A perforated tray stands loose in a water bath on two legs, one under each long edge. Please design the leg; we need 6,000 a year.

Datum: centre of the tank's floor, x along the leg. The tray is 280 x 246 mm, its underside is 37 mm above the floor, and it has 3.2 mm rivet holes at x ±28 and ±84, 7 mm in from the edge. The leg's outer face lies under that edge, 123 mm off centre.

The floor is flat to 121 mm off centre, and along the leg to x ±113; beyond that it curves up into the corners. On the leg's line the tank wall is at x ±148, from 19 mm up. The legs must also keep the tray centred to within about 3 mm lengthwise, and it should find its place when lowered by hand.

Each leg carries 25 N plus half the tray, in water up to 100 °C.

A channel does the job: the web carries, the top flange takes the rivets, the bottom flange stands on the floor. It is 1 mm stainless 304, cut by laser and bent twice, with 14 mm flanges.

The flanges are 194 mm long and end at x ±97, before the floor starts to curve. The lower bend has an outer radius of 2 mm, so the leg bears from 121 mm inward, where the floor is flat.

The web alone runs on as a nose at each end, out to x ±145. That leaves about 3 mm to the wall and centres the tray. The nose's rounded tip lies about 20 mm up, above the floor's curve. Below it the edge slopes inward by nearly 10 mm, so the leg slides into place. Four 3.2 mm holes in the top flange match the tray.

The part in build123d (millimetres):

```python
"""Tray leg. It stands on z = 0; y = 0 is its outer face, 123 mm off the tank's centre, which lies toward -y."""

from build123d import *

T = 1
TRAY_H, LEG_L, LEG_FLANGE = 38, 194, 14
GUIDE_X, GUIDE_LEAD, GUIDE_ROOT, GUIDE_TIP = 145, 10, (6, 33), (19, 24)  # the legs' webs reach into the tank's corners and keep the tray centred
RIVET_HOLE, RIVET_EDGE, RIVET_X = 3.2, 7, (-84, -28, 28, 84)


def bent(points, t):
    """Section of a sheet along its middle line, bent at an inner radius of one thickness."""
    with BuildSketch() as section:
        with BuildLine():
            FilletPolyline(*points, radius=1.5 * t)
        trace(line_width=t)
    return section.sketch


def leg_guides():
    """The two noses of a leg's web, with their lead-in below."""
    with BuildSketch() as guides:
        Polygon((LEG_L / 2, GUIDE_ROOT[0]), (GUIDE_X - GUIDE_LEAD, GUIDE_ROOT[0]), *[(GUIDE_X, z) for z in GUIDE_TIP], (LEG_L / 2, GUIDE_ROOT[1]), align=None)
        fillet(guides.vertices().filter_by_position(Axis.X, GUIDE_X - GUIDE_LEAD, GUIDE_X), 4)
        mirror(about=Plane.YZ)
    return guides.sketch


high = TRAY_H - T
with BuildPart() as leg:
    with BuildSketch(Plane.YZ):
        add(bent([(-LEG_FLANGE, high - T / 2), (-T / 2, high - T / 2), (-T / 2, T / 2), (-LEG_FLANGE, T / 2)], T))
    extrude(amount=LEG_L / 2, both=True)
    with BuildSketch(Plane.XZ):
        add(leg_guides())
    extrude(amount=T)
    with Locations(*[(x, -RIVET_EDGE, high) for x in RIVET_X]):
        Hole(RIVET_HOLE / 2, depth=T)

result = leg.part
```
